Inside each wheel of a throwable robot, the outboard half needs a filling that cushions falls on the tread and on the wheel's face.

All sizes in mm from the wheel's middle plane, z outboard.
- Hub: bell of radius 22.2 at z = 0, closed by a web at z = 10.9 (radius 22) to 13.7 (radius 10.7). A boss tapers from there to radius 9.1 at z = 20.65.
- A cap's tube, 8.7 radius, stands on the boss.
- Drum: bore radius 55, with a ridge in to radius 50 up to z = 3.8, gone by 5.
- Domed face: its inside is a 239 radius sphere with its crown at z = 34; a ledge at z = 30 spans radius 28.4 to 32.6. Its rim turns down on a 4.7 inside radius and enters the drum to z = 21, with 53.85 radius inside.
- On the driven wheels, half of all, the cap within the ledge stands 2.5 higher. Two ring ribs under it, 0.8 wide at radius 16 and 23, reach down to the 239 sphere and rest on the filling.
- An energy-absorbing half meets it at z = 0.
- 59 J per wheel, radially or along the axis; 25 of radial travel at most.
- 1,200 a year, for -40 to 55 °C.

Two directions of blow meet in this piece, so it has two sets of pockets. The material is expanded polypropylene, 150 g/l, moulded from beads; it crushes at a steady force and comes back.

For blows on the tread, twelve pockets between 29 and 46 radius leave spokes 4.4 wide at the open side. They are 26.4 deep and stop about 3 mm or more under the domed face, which stays backed everywhere but under the raised caps of the driven wheels: there the foam meets only the two ribs.

For blows on the face, the foam between web and dome would be a hard plug. Nine round pockets on a 17.6 radius, about 7 across at the web, take some 30% of its section there.

Both sets open toward z = 0 and have 1.5 degrees of draft, so they come off one side of the mould. The bore keeps 0.05 for adhesive round boss, web and bell. Toward the dome the outside grows to 0.1 over the drum's bore radius, so it presses in without rattling. Crush force has to be confirmed by drops.

CAD program (CadQuery, mm):

```python
"""Outer wheel core."""

import math
import cadquery as cq

TRACK_X = 105  # middle of each track
DRUM_R = 56
DRUM_HALF = 24
GROOVE_R, GROOVE_MOUTH, GROOVE_FLOOR = 51.2, 8.3, 6
SKIN = 1
DRUM_BORE_R = DRUM_R - SKIN
SPIGOT_R, SPIGOT_L = DRUM_BORE_R - 0.05, 3  # dome and dish enter the drum
BELL_R = 22
BELL_WEB = (4, 1.2)
BELL_DRAFT = 0.6
BRIM_Z, BRIM_T, HUB_R, HUB_L = -22.5, 1, 10.5, 11  # the bell's brim, and the hub's boss
SPOKES, SPOKE_W, SPOKE_SPAN, SPOKE_ROOT, CORE_DEEP = 12, 4.4, (29, 46), 4.2, 26.4  # between the pockets of the outer core
WEB_POCKETS = (9, 7.6, 17.6)  # in the outer core, over the hub's web: count, diameter, radius
BOND = 0.05
DOME_CROWN, DOME_SPHERE, DOME_SHOULDER = 35, 240, 49.5
CAP_R, CAP_SEAT, CAP_HOLE_D = 31, 31, 15.4
LEDGE_R, CAP_RINGS = CAP_R - 1.6, (16, 23)
HALF_W = 64
NOSE_END = 49.5
END_PLAY = 0.15
THRUST_T = 1
WHEEL_AT = TRACK_X - HALF_W
HUB_AT = NOSE_END + THRUST_T + END_PLAY
HUB_FROM = HUB_AT - WHEEL_AT
HUB_TO = HUB_AT - WHEEL_AT + HUB_L


def outline(corners):
    """A face through corners (u, v), or (u, v, radius) where a corner is rounded."""
    points = [c[:2] for c in corners]
    sketch = cq.Sketch().polygon(points + points[:1])
    for u, v, *radius in corners:
        if radius:
            corner = cq.selectors.NearestToPointSelector((u, v, 0))
            sketch = sketch.reset().vertices(corner).fillet(radius[0])
    return sketch.reset()


def both_sides(half):
    """The corners of one side, followed by their mirror image."""
    return half + [(-c[0], *c[1:]) for c in reversed(half)]


BELL_MOUTH = BELL_R + BELL_DRAFT
HUB_OUTSIDE = [(HUB_R - 1.4, HUB_TO), (HUB_R + 0.2, HUB_FROM + BELL_WEB[0], 2), (BELL_R, HUB_FROM + BELL_WEB[1], 2)]
RIDGE = [(GROOVE_R - SKIN - 0.1, GROOVE_FLOOR / 2 + 0.8), (DRUM_BORE_R - 0.2, GROOVE_MOUTH / 2 + 0.8)]  # the groove's back, inside the drum


def crown(r):
    """Height of the wheel's domed face at a radius."""
    return DOME_CROWN - DOME_SPHERE + math.sqrt(DOME_SPHERE ** 2 - r ** 2)


CORE_RIM = [(RIDGE[0][0] - 0.3, 0), (RIDGE[0][0] - 0.1, RIDGE[0][1] + 0.1), (DRUM_BORE_R - 0.25, RIDGE[1][1] + 0.2, 1), (DRUM_BORE_R + 0.1, DRUM_HALF - SPIGOT_L - 0.2), (SPIGOT_R - 1.15, DRUM_HALF - SPIGOT_L - 0.2)]
CORE_BORE_R = BELL_MOUTH + BOND + BELL_DRAFT * (BRIM_Z + BRIM_T) / (HUB_FROM + BELL_WEB[1] - BRIM_Z - BRIM_T)  # where the two cores meet


def make_core(profile, depth):
    """One half of the foam, bonded to the hub and pressed into the drum; its pockets set how hard it lands"""
    half = math.pi / SPOKES
    core = cq.Workplane("XZ").placeSketch(outline(profile)).revolve(360, (0, 0), (0, 1))

    side = [((r * math.sin(half) - SPOKE_W / 2) / math.cos(half), r, SPOKE_ROOT) for r in SPOKE_SPAN]
    pocket = cq.Workplane("XY").placeSketch(outline(both_sides(side))).extrude(depth, taper=1.5)
    for k in range(SPOKES):
        core = core.cut(pocket.rotate((0, 0, 0), (0, 0, 1), k * 360 / SPOKES))

    count, diameter, radius = WEB_POCKETS
    web_pockets = (
        cq.Workplane("XY")
        .polarArray(radius, 0, 360, count)
        .circle(diameter / 2)
        .extrude(depth, taper=1.5)
    )
    return core.cut(web_pockets)


under = lambda r: (r, crown(r) - SKIN - 0.05)
tube, ledge = CAP_HOLE_D / 2 + SKIN, CAP_SEAT - SKIN - 0.1
top = [(SPIGOT_R - 1.25, crown(SPIGOT_R - 1.3) - SKIN + 0.05, 5.2), under((CAP_R + DOME_SHOULDER) / 2), under(CAP_R + 3), (CAP_R + 2, ledge), (LEDGE_R - 1.5, ledge), under(LEDGE_R - 2.5), *(under(r) for r in CAP_RINGS[::-1]), under(tube + 0.8)]
bore = [(r + BOND, z + BOND, *rest) for r, z, *rest in HUB_OUTSIDE]

result = make_core(CORE_RIM + top + [(tube + 0.1, HUB_TO + BOND), *bore, (CORE_BORE_R, 0)], CORE_DEEP)
```
